The piston of a cylinder that pulls on a robot's arm. Oil presses on its rod side only; the other side is dry. Lengths are from the rod's shoulder, positive toward the rod.

- Cylinder: honed steel bore of 70 mm, which the piston's metal must not touch.
- Rod: a stud M30 × 2 behind the shoulder, threaded from −4 to −31 mm. Ahead of it the rod is 36 mm thick, with an O-ring centred at 5.5 mm that needs a bore round it.
- Cylinder cap at −41 mm at the end of the stroke, and up to 3 mm nearer under load.
- Seal: U-cup 60 × 70 × 7. Guide strip: 67 × 70 × 9.5, which should run in oil.
- Pressure up to 260 bar, stroke up to 316 mm, three shifts.
- It is screwed on from the dry side.
- Make 400 a year.

Oil at 260 bar loads the piston with 74 kN, all of it on the thread. Over 27 mm of engagement this shears at about 58 MPa, which ductile iron carries. It is turned from continuously cast bar; rim, grooves and bore are cut in one chucking, so they run true.

The body reaches 34 mm behind the shoulder. That gives the thread its length and still leaves 7 mm to the cap, or 4 mm under load.

The outside is 69.7 mm, so the iron stays 0.15 mm off the bore and the strip does the guiding. The strip's groove lies on the oil side of the seal, where it is lubricated; the seal's groove lies behind it, near the dry end.

A nose, 50 mm across and 12 mm long, surrounds the rod ahead of the shoulder. It centres the rod and gives the O-ring its bore. Two 6 mm holes in the back take a pin spanner.

The part in CadQuery (millimetres):

```python
"""Piston. z = 0 is the centre of the eye at the rod's far end; the rod's shoulder lies at z = -564, and +z points toward the rod."""

import cadquery as cq

EYE_THREAD = 30
CYLINDER_BORE = 70
ROD_D, PISTON_LENGTH, PISTON_BACK = 36, 34, 598  # the last is the distance of the piston's back from z = 0; it keeps the back clear of the cylinder cap, also under load


def groove(r, z0, z1, depth):
    return [(r, z0), (r - depth, z0), (r - depth, z1), (r, z1)]


def pair(pitch):
    return [(0, pitch / 2), (0, -pitch / 2)]


PISTON_FRONT = PISTON_LENGTH - PISTON_BACK
PISTON_NOSE = PISTON_FRONT + 12
PISTON_R, PISTON_SEAL_Z = CYLINDER_BORE / 2 - 0.15, 6 - PISTON_BACK
GUIDE_RING_Z, GUIDE_RING = 19 - PISTON_BACK, (1.5, 9.5)  # it runs in the oil, and keeps the iron off the bore
PISTON_OUTSIDE = [(PISTON_R - 1, -PISTON_BACK), (PISTON_R, 1 - PISTON_BACK), *groove(PISTON_R, PISTON_SEAL_Z, PISTON_SEAL_Z + 7.2, 4.85),
                  *groove(PISTON_R, GUIDE_RING_Z, GUIDE_RING_Z + GUIDE_RING[1] + 0.2, GUIDE_RING[0] - 0.15), (PISTON_R, PISTON_FRONT - 1), (PISTON_R - 1, PISTON_FRONT),
                  (25, PISTON_FRONT), (25, PISTON_NOSE - 0.5), (24.5, PISTON_NOSE)]
PISTON_INSIDE = [(ROD_D / 2 + 1, PISTON_NOSE), (ROD_D / 2 + 0.03, PISTON_NOSE - 2), (ROD_D / 2 + 0.03, PISTON_FRONT), (EYE_THREAD / 2, PISTON_FRONT), (EYE_THREAD / 2, -PISTON_BACK)]

piston = (
    cq.Workplane("XZ")
    .polyline(PISTON_OUTSIDE + PISTON_INSIDE)
    .close()
    .revolve(360, (0, 0, 0), (0, 1, 0))
    .faces("<Z")
    .workplane(origin=(0, 0, -PISTON_BACK))
    .pushPoints(pair(48))
    .hole(6, 6)  # for a pin spanner
)

result = piston
```
